The speed controller of each drone motor sits in a case that is open underneath. This part closes it. Datum: the rotor's axis, x outward along the arm.

- The opening lies between two skirts 53.4 mm apart and runs from x = -90 to 42. The skirts reach 4.9 mm below the closed face.
- The case stands on an arm clamp, with this part between them. Four M4 screws at (±13, ±20) pull the joint together and carry the rotor's lift of up to 194 N.
- Two M3 screws from below, at (-84, ±22), hold it to the case.
- The controller's leads rise at x = -1 on the centre line, in a bush for a 17 mm hole.
- Outdoors, in spray. 600 a year.

Clamped between two flat faces, the part sees almost no bending: the M4 screws carry the lift past it. Thin sheet is enough, so I use 0.91 mm 5052-H32, laser-cut, tumbled and anodised.

It measures 132 x 52.8 mm with 4 mm corners, which leaves 0.3 mm to each skirt. The skirts hang below it and lead dripping water past the joint. The inner end reaches well beyond the arm clamp, so two M3 screws hold it there; their holes are 3.4 mm. The motor screws pass through 4.5 mm holes. The 17 mm lead hole takes the bush, because a bare sheet edge would cut the insulation. There are no folds or threads.

The model, in CadQuery:

```python
"""Case cover."""

import cadquery as cq

BOTH = (-1, 1)
CLEAR = {3: 3.4, 4: 4.5, 5: 5.5, 6: 6.6}


def grid(x, y):
    return [(a * x, b * y) for a in BOTH for b in BOTH]


LEAD_BORE = 17
LEAD_X = -1  # where the leads rise into the controller
MOTOR_SCREWS = grid(13, 20)
CASE_X = (-90, 42)
CASE_HALF = 28
CASE_CORNER = 4
COVER_T = 0.91
COVER_HALF = CASE_HALF - 1.6
COVER_SCREWS = [(CASE_X[0] + 6, side * (CASE_HALF - 6)) for side in BOTH]

cover = (
    cq.Workplane("XY")
    .center(sum(CASE_X) / 2, 0)
    .rect(CASE_X[1] - CASE_X[0], 2 * COVER_HALF)
    .extrude(COVER_T)
    .edges("|Z")
    .fillet(CASE_CORNER)
    .faces(">Z")
    .workplane(origin=(0, 0, 0))
    .pushPoints(MOTOR_SCREWS)
    .hole(CLEAR[4])
    .pushPoints(COVER_SCREWS)
    .hole(CLEAR[3])
    .pushPoints([(LEAD_X, 0)])
    .hole(LEAD_BORE)
)

result = cover
```
